- This leg rocks through 40 degrees, 82 times a minute, to push a 150 g toy along.
- It is in full view and should look like a machine's limb.
- Positions are from the hip axis, depths from the toy's middle plane.
- **Hip post on the body (ABS):** 6.1 mm thick at depth 24.55, with a 0.6 mm blend at its root; 6 mm at 29.5; a short cone down to 4.4 mm at 30.35; then a slim end, 4.3 mm at 35.15. A 6 mm washer seats on its end.
- **Link:** an eye with a 4.3 mm bore, from 27.1 to 29.4, centred 4.9 ahead and 15.6 above. Its 2 mm washer screw comes from the body's side. It pushes and pulls with about 9 N when the leg is held at mid-stroke. The eye is 6.6 mm across. Seen from the leg, its 4.7 mm wide arm points forward and swings from 25 degrees up to 9 down.
- **Foot:** a 4.5 x 3.9 mm opening centred 15.2 behind and 38 below, at depth 26.6, toes tipped down 21 degrees. The leg rests 3.5 above that point, and a ledge lies 1.1 below it.
- Needed: 100,000 a year.

At mid-stroke the link's 9 N acts along a line 15 mm from the hip, so the leg passes on about 135 mN m. A hollow ABS shell with 1.3 mm walls does this, moulded across the leg and open toward the body.

- The hip bore follows the post's steps with 0.125 mm all round. The stout part of the post thus stays hidden inside the leg, and the bearing is 10.3 mm long.
- A spur reaches up to the link. Behind it the leg is relieved to depth 29.8, which leaves 0.4 mm over the link's eye. Solid from there to its face at 33.6, the spur would be 3.8 mm thick round the link's pin, three times the wall, and the face would sink in full view. The core that hollows the spur to depth 32 therefore runs on round the pin's 5.2 mm shoulder, and leaves a 1.6 mm face. The spur's round end is centred on the pin and 10 mm across, which gives a 1.3 mm wall and 1.1 mm for the core; an 8.8 mm end would leave the core only 0.5 mm. The shoulder is itself 1.8 mm thick round its screw hole and could still leave a faint mark, so the face has a dimple there, 0.5 mm deep, which takes the mark in and looks like the pin's end.
- The link's pin is 4 mm, with a shoulder at 29.55 and a screw hole from the body's side.
- Shin and foot join with two barbed arms, as a snap needs no tool.
- The haunch is a 15.6 mm drum, cored from behind. Its 12 notches and the slotted knee disc give the mechanical look.

The model, in CadQuery:

```python
"""Left rear leg, lying on its open side: X runs toward the tail, Y is the toy's height and Z the depth from its middle plane."""

import math
import cadquery as cq

DRAFT = 1.0
CORE_DRAFT = 0.6  # ribs, bosses and bores
LEAD_IN = 0.3
PLAY = 0.15  # between moulded faces that slide
RUN = 0.25
PILOT_D = 1.6
WASHER_SCREW_L = 4
HIP_ROOT_D = 6
HIP_ROOT_END = 29.5
HIP_BLEND = 0.6
PIVOT_D = 4.3
REAR_BACK, REAR_FACE = 24.7, 35
LEG_WALL = 1.3
KNEE_D, KNEE_RING_D, KNEE_H = 11.8, 8.2, 7.3
REAR_KNEE, REAR_ANKLE, REAR_HEEL, REAR_TOES_UP = (-9, -10.1), (13.9, -31.9), (16.9, -37.4), -21
HAUNCH, HAUNCH_D, HAUNCH_FACE_D, HAUNCH_NOTCHES, HIP_BOSS_D = (11.4, 8.4), 15.6, 10.6, 12, 9.6
SPUR_R, SPUR_ROOT_R, SPUR_FACE = 5, 5.6, 33.6  # its round end is centred on the link's pin
REAR_LINK_PIN = (-4.9, 15.6)
LINK_PIN_D = 4
LINK_BACK = 27.1
LINK_T = 2.3
REAR_SEAT = [(-20, 10), (-5.6, 4.7), (-1.4, 3.4), (1.3, 3.9), (6.5, 18)]
TENON_X, TENON_L, TENON_W, TENON_ARM, TENON_CATCH, BARB = -1.8, 4.4, 3.8, 1.3, -1.1, 0.45


def polar(centre, radius, angle):
    return centre[0] + radius * math.cos(math.radians(angle)), centre[1] + radius * math.sin(math.radians(angle))


def heading(a, b):
    return math.degrees(math.atan2(b[1] - a[1], b[0] - a[0]))


def carried(point, origin, angle=0):
    """Where a point of a piece lies when the piece stands at origin, turned by angle."""
    return polar(origin, math.hypot(*point), heading((0, 0), point) + angle)


def slope(angle):
    return math.tan(math.radians(angle))


def inset(points, by):
    """The polygon with every side moved inward."""
    area = sum(a[0] * b[1] - b[0] * a[1] for a, b in zip(points, points[1:] + points[:1]))
    moved = []
    for a, b, c in zip(points[-1:] + points[:-1], points, points[1:] + points[:1]):
        before, after = heading(a, b), heading(b, c)
        bend = (after - before + 180) % 360 - 180
        moved.append(polar(b, math.copysign(1, area) * by / math.cos(math.radians(bend / 2)), before + bend / 2 + 90))
    return moved


def prism(outline, root, tip, draft=DRAFT, by=0):
    """The outline at root, drawn in toward tip by the draft."""
    levels = (root, by), (tip, by + abs(tip - root) * slope(draft))
    wires = [cq.Wire.makePolygon([cq.Vector(*p, z) for p in inset(outline, d)], close=True) for z, d in levels]
    return cq.Workplane(obj=cq.Solid.makeLoft(wires, True))


def post(at, d, root, tip, draft=CORE_DRAFT):
    """A round post or core pin of diameter d at its tip, which thickens toward its root."""
    long = abs(tip - root)
    cone = cq.Solid.makeCone(d / 2, d / 2 + long * slope(draft), long, cq.Vector(*at, tip), cq.Vector(0, 0, root - tip))
    return cq.Workplane(obj=cone)


def spigot(at, d, root, tip):
    """A post with a lead-in at its tip."""
    r, lead = d / 2, math.copysign(LEAD_IN, root - tip)
    return turned([(0, tip), (r - LEAD_IN, tip), (r, tip + lead), (r + abs(root - tip - lead) * slope(CORE_DRAFT), root), (0, root)], at)


def pilot(at, mouth, floor):
    """The cored hole of a thread-forming screw."""
    return post(at, PILOT_D - 2 * (abs(floor - mouth) - 2) * slope(CORE_DRAFT), mouth - math.copysign(0.5, floor - mouth), floor)


def turned(profile, at=(0, 0)):
    """A profile of (radius, z), revolved about Z."""
    return cq.Workplane("XZ", origin=(*at, 0)).polyline(profile).close().revolve(360, (0, 0, 0), (0, 1, 0))


def hull(a, radius_a, b, radius_b, z):
    """The wire round two circles."""
    way, spread = heading(a, b), math.degrees(math.acos((radius_a - radius_b) / math.dist(a, b)))
    back = [polar(a, radius_a, way + turn) for turn in (spread, 180, -spread)]
    front = [polar(b, radius_b, way + turn) for turn in (-spread, 0, spread)]
    return (
        cq.Workplane("XY", origin=(0, 0, z))
        .moveTo(*back[0])
        .threePointArc(back[1], back[2])
        .lineTo(*front[0])
        .threePointArc(front[1], front[2])
        .close()
        .val()
    )


def arm(a, radius_a, b, radius_b, *levels):
    """A solid through the wire round two circles at several levels: (z, inset) each."""
    return cq.Workplane(obj=cq.Solid.makeLoft([hull(a, radius_a - by, b, radius_b - by, z) for z, by in levels], True))


def beyond(z):
    """All that lies above the plane at z."""
    return cq.Workplane("XY", origin=(-150, -150, z)).box(400, 300, 100, centered=False)


def hip_bore(by=0):
    """The room for the rear leg's post, from its blended root past the step behind its slim end."""
    stout, slim, root = HIP_ROOT_D / 2 + by, PIVOT_D / 2 + by, REAR_BACK - PLAY
    blend = (stout + 0.05 + HIP_BLEND, root + HIP_BLEND)
    return (
        cq.Workplane("XZ")
        .moveTo(0, root)
        .lineTo(stout + 0.05 + HIP_BLEND, root)
        .spline([polar(blend, HIP_BLEND, 225), (stout + 0.05, root + HIP_BLEND)], includeCurrent=True)
        .lineTo(stout, HIP_ROOT_END + by)
        .lineTo(slim + 0.05, HIP_ROOT_END + by + stout - slim)
        .lineTo(slim, REAR_FACE + 0.1)
        .lineTo(0, REAR_FACE + 0.1)
        .close()
        .revolve(360, (0, 0, 0), (0, 1, 0))
    )


def limb(start, end, back, sunk):
    """The workplane for the profile of a round limb from start toward end: x is the distance, y the radius. Its axis lies sunk behind the leg's back."""
    way = heading(start, end)
    return cq.Workplane(cq.Plane((*start, back - sunk), (*polar((0, 0), 1, way), 0), (*polar((0, 0), 1, way + 90), 0)))


def thigh(start, knee, back, radius, wall=0):
    """Round at the start, tapering to a step before the knee."""
    long, r = math.dist(start, knee), radius - wall
    step, waist = long - 6.6 - wall, 6.9 - wall
    return (
        limb(start, knee, back, 1.1)
        .moveTo(-r, 0)
        .spline([polar((0, 0), r, angle) for angle in (150, 120, 88)], includeCurrent=True)
        .lineTo(step, waist)
        .lineTo(step + 0.3, waist - 0.6)
        .lineTo(long, 5.75 - wall)
        .lineTo(long, 0)
        .close()
        .revolve(360, (0, 0, 0), (1, 0, 0))
    )


def shin(knee, ankle, back, wall=0):
    long, step = math.dist(knee, ankle), 6.4 + wall
    return (
        limb(knee, ankle, back, 0.5)
        .polyline([(0, 0), (0, 5.5 - wall), (step - 0.3, 5.7 - wall), (step, 6.25 - wall), (long + 4, 5.25 - wall), (long + 4, 0)])
        .close()
        .revolve(360, (0, 0, 0), (1, 0, 0))
    )


def above_seat(seat, heel=(0, 0), toes_up=0):
    """The outline of all that lies above the foot's saddle."""
    return [carried(p, heel, -toes_up) for p in [*seat, (seat[-1][0] + 14, 60), (seat[0][0] - 14, 60)]]


def tenon(heel, toes_up, back):
    """Two barbed arms that snap through the foot's saddle"""
    side, inner, catch = TENON_L / 2, TENON_L / 2 - TENON_ARM, TENON_CATCH - 0.05
    half = [(side, 4.9), (side, catch), (side + BARB, catch), (side + BARB, catch - 0.3), (side - 0.15, catch - 1.6), (inner, catch - 1.6), (inner, 4.1)]
    return prism([carried((TENON_X + x, y), heel, -toes_up) for x, y in half + [(-x, y) for x, y in half[::-1]]], back, back + TENON_W, CORE_DRAFT)


def knee_cap(knee, back, slot_angle):
    """The false joint: a disc with a ring and a screw slot."""
    top, r, ring = back + KNEE_H, KNEE_D / 2, KNEE_RING_D / 2
    cap = turned([(0, back), (r + 0.15, back), (r, top - 0.6), (r - 0.6, top), (ring + 0.3, top), (ring, top - 0.45), (ring - 0.3, top), (0, top)], knee)
    slot = cq.Workplane("XY", origin=(*knee, top)).slot2D(4.1, 1.2, slot_angle).extrude(-0.5, taper=25)
    return cap.cut(slot)


def leg_frame(start, knee, ankle, end, back, radius, slot_angle):
    """Thigh, knee and shin, solid, and the hollow behind them."""
    outside = (
        thigh(start, knee, back, radius)
        .union(shin(knee, ankle, back).intersect(prism(end, back - 7, back + 8, 0.6, -0.05)))
        .intersect(beyond(back))
        .union(knee_cap(knee, back, slot_angle))
    )
    hollow = (
        thigh(start, knee, back, radius, LEG_WALL)
        .union(shin(knee, ankle, back, LEG_WALL).intersect(prism(end, back - 7, back + 8, by=LEG_WALL + 0.3)))
        .union(post(knee, KNEE_D - 2 * LEG_WALL - 0.2, back - 1, back + KNEE_H - 1.6, DRAFT))
    )
    return outside, hollow


def link_pin(at, root):
    """The pin for the link's eye, with its shoulder"""
    return post(at, LINK_PIN_D + 1.2, root, LINK_BACK + LINK_T + PLAY).union(spigot(at, LINK_PIN_D, root, LINK_BACK - PLAY))


def link_pilot(at):
    return pilot(at, LINK_BACK - PLAY, LINK_BACK - PLAY + WASHER_SCREW_L + 0.55)


def spur_relief():
    """The room behind the spur for the link's rear eye."""
    return prism([(-13, 7.8), (-3, 7.4), (-0.7, 10), (1.6, 11.5), (2.6, 22), (-13, 22)], REAR_BACK - 1, LINK_BACK + LINK_T + 0.4)


def make_left_rear_leg():
    back, rim, face = REAR_BACK, HAUNCH_D / 2, HAUNCH_FACE_D / 2
    outside, hollow = leg_frame(HAUNCH, REAR_KNEE, REAR_ANKLE, above_seat(REAR_SEAT, REAR_HEEL, REAR_TOES_UP), back, rim - 0.1, 62)
    notches = (
        cq.Workplane("XY", origin=(*HAUNCH, REAR_FACE))
        .polarArray(rim - 1.45, 15, 360, HAUNCH_NOTCHES)
        .rect(1.5, 1)
        .extrude(-1.7)
    )
    return (
        outside
        .union(turned([(0, back), (rim + 0.15, back), (rim, REAR_FACE - 1.9), (face, REAR_FACE), (0, REAR_FACE)], HAUNCH))  # haunch
        .union(arm(REAR_LINK_PIN, SPUR_R, HAUNCH, SPUR_ROOT_R, (back, -0.15), (SPUR_FACE - 1, 0), (SPUR_FACE, 1)))  # spur
        .union(turned([(0, back + 1), (HIP_BOSS_D / 2 + 0.15, back + 1), (HIP_BOSS_D / 2, REAR_FACE - 0.4), (HIP_BOSS_D / 2 - 0.4, REAR_FACE), (0, REAR_FACE)]))  # hip boss
        .cut(hollow)
        .cut(turned([(0, back - 1), (rim - LEG_WALL + 0.1, back - 1), (rim - LEG_WALL - 0.1, REAR_FACE - 3.4), (face - 0.8, REAR_FACE - 1.6), (0, REAR_FACE - 1.6)], HAUNCH))  # cored out
        .cut(spur_relief())
        .cut(arm(REAR_LINK_PIN, SPUR_R - LEG_WALL + 0.15, HAUNCH, 4, (back - 1, 0), (SPUR_FACE - 1.6, 0.15)))  # the core runs on round the link's pin
        .union(post((0, 0), HIP_ROOT_D + 2.8, REAR_FACE - 3, back))  # bearing
        .union(link_pin(REAR_LINK_PIN, SPUR_FACE - 1))
        .union(tenon(REAR_HEEL, REAR_TOES_UP, back))
        .cut(post(REAR_LINK_PIN, LINK_PIN_D, SPUR_FACE + 1, SPUR_FACE - 0.5, 25))  # dimple that takes in the shoulder's sink mark
        .cut(link_pilot(REAR_LINK_PIN))
        .cut(hip_bore(RUN / 2))
        .cut(notches)  # notches round the haunch
    )


result = make_left_rear_leg()
```
